- Clamps a soft wiping strip along the rear edge of a vacuum robot's suction mouth, so that its lip does not lift anywhere along the floor.
- Datum: the guard's seat for the strip, on the line of its fixing holes; x from the robot's centreline, y forward, z up, mm.
- The strip is 1.2 thick and lies on the seat, x −76.8 to 71.8. Strip and guard have 2.5 mm holes at x −68.5, −24.5, 20 and 64, reached from below.
- Room between the guard's end ribs: x −77.4 to 72.4.
- Above stands the rear wall of the roller's housing, y −1.1 to 1.1, with its foot at z 5. Over the bar it is notched right through, x −77.4 to 72.4, up to z 7.3. Suction of 2,500 Pa must not leak through there.
- A roller 43.2 across spins at y 24.4, z 12.
- 50,000 a year.

The fixings lie about 44 mm apart, and between them only the bar's stiffness holds the strip down. A flat bar of 5.4 x 2 mm has a second moment of 3.6 mm⁴. A rib 1.9 mm wide along its middle raises that to about 38 mm⁴, some 10 times as much, for little plastic.

The rib does a second job. It stands up into the housing's notch, at y −0.9 to 1, where its whole top lies under the wall and can press a seal. A bare rib is not tight: even with only 0.2 mm left above it, the slit over 148 mm comes to 30 mm², and the ends add about 10, where the brief allows no leak.

So the rib ends at z 6.6, and a soft closed-cell foam tape, 3 mm wide and 1 mm thick, runs along its top, over the bosses' open holes, and down both ends to the guard's seat. The notch squeezes the tape to 0.7 mm above the rib, and at the ends it has 0.6 to 0.8 mm. The piece on top reaches out over those at the ends, which fills the notch's corners. The bosses come nearest to the roller, and clear it by 1.1 mm.

Four bosses, 4.6 mm across, rise to the same height and are cored right through for 2.2 mm thread-forming screws from below. A steel strip would be thinner, but would need tapped holes and a seal some 5 mm high in the notch. ABS gives foot, rib and threads in one shot, with a plain two-part mould.

The part in build123d (millimetres):

```python
"""Scraper bar. Here y = 0 is the robot's middle and z = 0 the floor; the brief's datum lies at y = -41.4, z = 8."""

from math import radians, tan
from build123d import *

DRAFT = 1
TALL = 0.6
PILOT = {2: 1.6, 2.2: 1.8, 2.6: 2.1, 3.5: 2.8}
GUARD_Z = 4.8
MOUTH = (-77.4, 72.4, -36.8, 1.4)
GUARD_SCREWS = tuple((x, -41.4) for x in (-68.5, -24.5, 20, 64))


def outline(*corners):
    """A closed outline through (x, y) corners; (x, y, r) is a rounded corner."""
    face = Face(Wire.make_polygon([c[:2] for c in corners]))
    for x, y, r in (c for c in corners if len(c) > 2 and c[2]):
        face = face.fillet_2d(r, [face.vertices().sort_by_distance((x, y, 0))[0]])
    return face if face.normal_at().Z > 0 else -face


def rect(x0, x1, y0, y1, r=0):
    return outline((x0, y0, r), (x1, y0, r), (x1, y1, r), (x0, y1, r))


def prism(face, z0, z1, draft=0, on=Plane.XY):
    """The sketch lies at z0 and is drawn to z1; a positive draft narrows it on the way."""
    solid = Solid.extrude(Pos(0, 0, z0) * face, (0, 0, z1 - z0))
    if draft:
        walls = [f for f in solid.faces() if abs(f.normal_at().Z) < 0.5]
        solid = solid.draft(walls, Plane((0, 0, z0), z_dir=(0, 0, z1 - z0)), draft)
    return on.location * solid


def peg(d, z0, z1, at=(0, 0), draft=0, on=Plane.XY):
    """A cylinder of diameter d at z0, or with draft a cone that narrows toward z1."""
    foot, h = Plane((*at, z0), z_dir=(0, 0, z1 - z0)), abs(z1 - z0)
    return on.location * (Solid.make_cone(d / 2, d / 2 - h * tan(radians(draft)), h, foot) if draft else Solid.make_cylinder(d / 2, h, foot))


def spun(*profile, at=(0, 0), arc=(-90, 270), on=Plane.XY):
    """An (r, z) profile revolved about the upright through at."""
    return on.location * Pos(*at) * Rot(0, 0, arc[0]) * Solid.revolve(Plane.XZ.location * outline(*profile), arc[1] - arc[0], Axis.Z)


def lean(height, draft=DRAFT):
    return abs(height) * tan(radians(draft))


def join(*solids):
    add(list(solids))


def remove(*solids):
    add(list(solids), mode=Mode.SUBTRACT)


def pad(face, z0, z1, draft=0, on=Plane.XY):
    join(prism(face, z0, z1, draft, on))


def bosses(places, d, z0, z1, draft=DRAFT, on=Plane.XY):
    """Round bosses from z0, with diameter d at their free end z1."""
    join(*[peg(d, z1, z0, at, -draft, on) for at in places])


def pilots(places, size, z0, z1, on=Plane.XY):
    """Cored holes for thread-forming screws, with a lead-in at the mouth z0."""
    r, way, taper = PILOT[size] / 2, 1 if z1 > z0 else -1, max(lean(z1 - z0, TALL), 0.15) * (abs(z1 - z0) > 7)
    remove(*[spun((0, z0), (r + 0.3, z0), (r + taper / 3, z0 + 0.3 * way), (r - taper * 2 / 3, z1), (0, z1), at=at, on=on) for at in places])


GUARD_SEAT = GUARD_Z + 3.2
SCRAPER_T = 1.2
SCRAPER_X = (MOUTH[0] + 0.6, MOUTH[1] - 0.6)

z, y = GUARD_SEAT + SCRAPER_T, GUARD_SCREWS[0][1]
with BuildPart() as part:
    pad(rect(*SCRAPER_X, y - 2.7, y + 2.7), z, z + 2)
    # the rib stands under the housing's wall; foam tape, 3 x 1, seals its top and both ends
    pad(rect(SCRAPER_X[0] + 0.1, SCRAPER_X[1] - 0.1, y - 0.9, y + 1), z + 1, 14.6, DRAFT)
    bosses(GUARD_SCREWS, 4.6, z + 1, 14.6)
    pilots(GUARD_SCREWS, 2.2, z, 16)

result = part.part
```
